Under each motor of a quadcopter, four M3 screws clamp two nylon parts against the motor's base. This part lies under the screw heads and passes their force into the lower nylon part.

- Screws: on a 19 mm circle, heads 5.7 mm across, tightened to 0.3 N m.
- The nylon has a 6.2 mm hole round each screw, with a metal sleeve inside that ends 0.3 mm short of the surface. At the centre is a 9.6 mm hole.
- Room: a recess in the lower nylon part, cut to the plate's outline with 0.2 mm to spare all round, within a round area 29 mm across. Three motor leads cross it outward between two of the screws, in a slot 7.6 mm wide that starts 9.8 mm from the centre and must stay open.
- Thrust of up to 25 N, with vibration.
- 600 a year.

A 5.7 mm screw head would sink into the 6.2 mm hole and bear on the sleeve alone, leaving the nylon loose. A plate that bridges all four holes solves that.

It is a cross with arms 7.6 mm wide, 26.6 mm from end to end, and a 3.2 mm hole in each arm. Between the arms the leads have a free way out, which a round plate would block. Because it is symmetrical, it fits any way round.

At 0.3 N m each screw pulls about 0.3 / (0.2 x 0.003) = 500 N, so 2,000 N in all. Some 132 mm² of the cross bears on nylon, clear of the holes, which makes 15 MPa. Narrower arms would raise that quickly.

The plate is laser cut from 2.28 mm aluminium 5052-H32. A flat outline with four holes needs no other machining. Tumbling then takes off the burrs, which would otherwise mark the nylon.

CAD program (CadQuery, mm):

```python
"""Motor load plate. The motor screws draw it against the lower nylon part, and clamp that to the upper one."""

import cadquery as cq

PLATE_T = 2.28  # of the aluminium plates
PLATE_W = 7.6
MOTOR_BOLTS = 19


def cross_plate(width, thickness):
    plate = cq.Workplane("XY")
    for turn in (45, -45):
        arm = cq.Workplane("XY").slot2D(MOTOR_BOLTS + width, width, turn).extrude(thickness)
        plate = plate.union(arm)
    inner_corners = cq.selectors.BoxSelector((-width, -width, 0), (width, width, thickness))
    return plate.edges("|Z").edges(inner_corners).fillet(2)


plate = (
    cross_plate(PLATE_W, PLATE_T)
    .faces(">Z")
    .workplane(origin=(0, 0, 0))
    .polarArray(MOTOR_BOLTS / 2, 45, 360, 4)
    .hole(3.2)
)

result = plate
```
